- Keeps the window of a downward radiometer on its seal. It has to come out again when the window is changed.
- The window is fused silica, Ø16 × 2, and rests on a plastic stop ring. A 1.5 mm O-ring under its edge is squeezed to 1.2 mm.
- The head's tip is Ø22 outside, with an M18 × 1 inside thread. It ends 4 mm beyond the window's outer face; nothing should stand out past it.
- Light passes through an 8 mm stop, 6 mm behind the head's end, from a lens 10 mm across and 64.5 mm behind the stop's front. None of it may be cut off.
- Just above lake water, humid, 0 to 50 °C.
- 40 a year.

A metal ring turned against silica can chip its edge. Acetal doesn't, and black acetal adds no glare beside the light path. The ring is turned and parted off from rod.

It has an M18 × 1 thread over its full 4 mm, so it ends flush with the head when the window is home.

The widest rays cross from one edge of the lens to the other side of the stop. At the head's end they are 4 + 6 × 9 / 64.5 = 4.8 mm from the axis, so a 10 mm bore just clears them. It leaves a band 3 mm wide to press on the window.

There is no room outside for spanner flats. Two Ø1.5 holes, 14 mm apart and 2 mm deep, take a pin spanner from the front. A 0.5 mm chamfer starts the thread.

The part in build123d (millimetres):

```python
"""Window ring."""

import math
from build123d import *

LEAD_IN = 0.5
POINT = math.tan(math.radians(31))  # height of a drill's point for each millimetre of radius
RING_M, RING_H, RING_BORE, RING_PIN_D, RING_PIN_R, RING_PIN_DEPTH = 18, 4, 10, 1.5, 7, 2
BASE = (Align.CENTER, Align.CENTER, Align.MIN)
DOWN = (0, 0, -1)


def stack(*steps, mode=Mode.ADD):
    """Cylinders on the z axis: (diameter, from, to)."""
    for d, z0, z1 in steps:
        with Locations((0, 0, z0)):
            Cylinder(d / 2, z1 - z0, align=BASE, mode=mode)


def bore(*steps):
    stack(*steps, mode=Mode.SUBTRACT)


def rims(piece, *circles):
    """The edges round the z axis at (diameter, height)."""
    return [e for e in piece.edges().filter_by(GeomType.CIRCLE) for d, z in circles
            if abs(e.radius - d / 2) < 1e-4 and (e.arc_center - Vector(0, 0, z)).length < 1e-4]


def drill(at, along, d, depth, point=False, sink=0):
    """A hole from its mouth, with a flat floor or the drill's point, and a 90 degree countersink."""
    with Locations(Plane(at, z_dir=along)):
        with Locations((0, 0, -1)):
            Cylinder(d / 2, depth + 1, align=BASE, mode=Mode.SUBTRACT)
        if point:
            with Locations((0, 0, depth)):
                Cone(d / 2, 0, d / 2 * POINT, align=BASE, mode=Mode.SUBTRACT)
        if sink:
            Cone(sink / 2, d / 2, (sink - d) / 2, align=BASE, mode=Mode.SUBTRACT)


def ring_pins():
    return [(side * RING_PIN_R, 0, RING_H) for side in (-1, 1)]


with BuildPart() as ring:
    stack((RING_M, 0, RING_H))
    bore((RING_BORE, 0, RING_H))
    chamfer(rims(ring, (RING_M, 0)), LEAD_IN)
    for at in ring_pins():
        drill(at, DOWN, RING_PIN_D, RING_PIN_DEPTH, point=True)

result = ring.part
```
